We need a small corner piece that ties a cabinet's 1.5 mm steel wall to the plate at its foot or its top. The same piece should serve both places.

Datum: the corner between the wall's inner face and the plate's face.
- Plate: 10 mm thick at the foot, 12 mm at the top. An M5 x 20 screw comes through it, 12.5 mm from the wall.
- Wall: an M4 x 8 screw comes from outside, 24 mm from the plate.
- Along the corner runs a foam seal or a bead of sealant. It reaches 4.5 mm in from the wall, is 3 mm high before it is squeezed, and must not be interrupted.

A robot arm on the lid twists the box; each piece takes about 150 N along the wall. 340 a year.

Both screws come from outside and nobody can hold a nut inside the closed box, so the threads belong in this piece. That calls for a solid block rather than a bent tab, whose sheet would give only a few turns.

It is sawn from 6061 flat bar: 25 mm deep, 20 wide and 30 high. The M5 thread is 12 mm deep and takes the 8 to 10 mm that the screw reaches in. The M4 thread is 9 mm deep for 6.5 mm of screw. At 24 mm up, it clears the end of the M5 hole.

A relief of 5 x 3.5 mm is milled along the corner edge. It leaves 0.5 mm over the seal both ways, so the seal runs on unbroken. Tumbling takes the burrs off, and no coating is needed inside.

The model, in build123d:

```python
"""Cleat. Ties the wall to the base or the lid; x points away from the wall. The lid's seal, or the sealant at the wall's foot, runs on through its relief."""

import math
from collections import namedtuple
from build123d import *

CLEAT = 25
CLEAT_WIDTH = 20
CLEAT_HEIGHT = 30
CLEAT_RISE = 24
CLEAT_RELIEF = (5, 3.5)
X, Y, Z = Vector(1, 0, 0), Vector(0, 1, 0), Vector(0, 0, 1)
PITCH = {2: 0.4, 3: 0.5, 4: 0.7, 5: 0.8, 6: 1, 8: 1.25, 10: 1.5, 12: 1.75}
Hole = namedtuple("Hole", "at along d depth kind thread sink", defaults=("plain", 0, 0))


def frame(origin=(0, 0, 0), z=Z, x=None):
    z = Vector(z).normalized()
    return Plane(origin=origin, z_dir=z, x_dir=x if x is not None else (Y if abs(z.X) > 0.9 else X).cross(z).cross(z) * -1).location


def tapped(at, along, m, depth, through=False):
    return Hole(Vector(at), Vector(along), m, depth if through else depth + 3 * PITCH[m], "tapped through" if through else "tapped", depth, 0)


def drill(holes):
    """Cuts the holes from the part in hand."""
    tools = []
    for h in holes:
        r, tip = h.d / 2, math.tan(math.radians(31))
        mouth = [(0, -2), (h.sink / 2 + 2, -2), (r, h.sink / 2 - r)] if h.sink else [(0, -0.2), (r, -0.2)]
        if h.kind == "tapped":
            core = r - PITCH[h.d] / 2
            end = [(r, h.thread), (core, h.thread), (core, h.depth), (0, h.depth + core * tip)]
        elif h.kind == "reamed":
            end = [(r, h.depth + 0.4), (r - 0.1, h.depth + 0.4), (r - 0.1, h.depth + 1), (0, h.depth + 1 + (r - 0.1) * tip)]
        else:
            end = [(r, h.depth), (0, h.depth + r * tip * (h.kind == "blind"))]
        tools.append(frame(h.at, h.along) * Solid.revolve(profile([*mouth, *end]), 360, Axis.Z))
    add(tools, mode=Mode.SUBTRACT)


def profile(points):
    """A face in the XZ plane from (radius, z) points."""
    return Face(Wire.make_polygon([(r, 0, z) for r, z in points]))


def done(builder, holes=(), section=None):
    """The finished solid, with the hole table and half section that its programs are written from."""
    part = builder.part
    part.holes, part.section = list(holes), section
    return part


def block(x, y, z, mode=Mode.ADD):
    """A box between two values on each axis; a single number is a width about zero."""
    x, y, z = ((-v / 2, v / 2) if isinstance(v, (int, float)) else sorted(v) for v in (x, y, z))
    add(Solid.make_box(x[1] - x[0], y[1] - y[0], z[1] - z[0], Plane((x[0], y[0], z[0]))), mode=mode)


holes = [tapped((CLEAT / 2, 0, 0), Z, 5, 12), tapped((0, 0, CLEAT_RISE), X, 4, 9)]
with BuildPart() as cleat:
    block((0, CLEAT), CLEAT_WIDTH, (0, CLEAT_HEIGHT))
    block((0, CLEAT_RELIEF[0]), CLEAT_WIDTH, (0, CLEAT_RELIEF[1]), Mode.SUBTRACT)
    drill(holes)

result = done(cleat, holes)
```
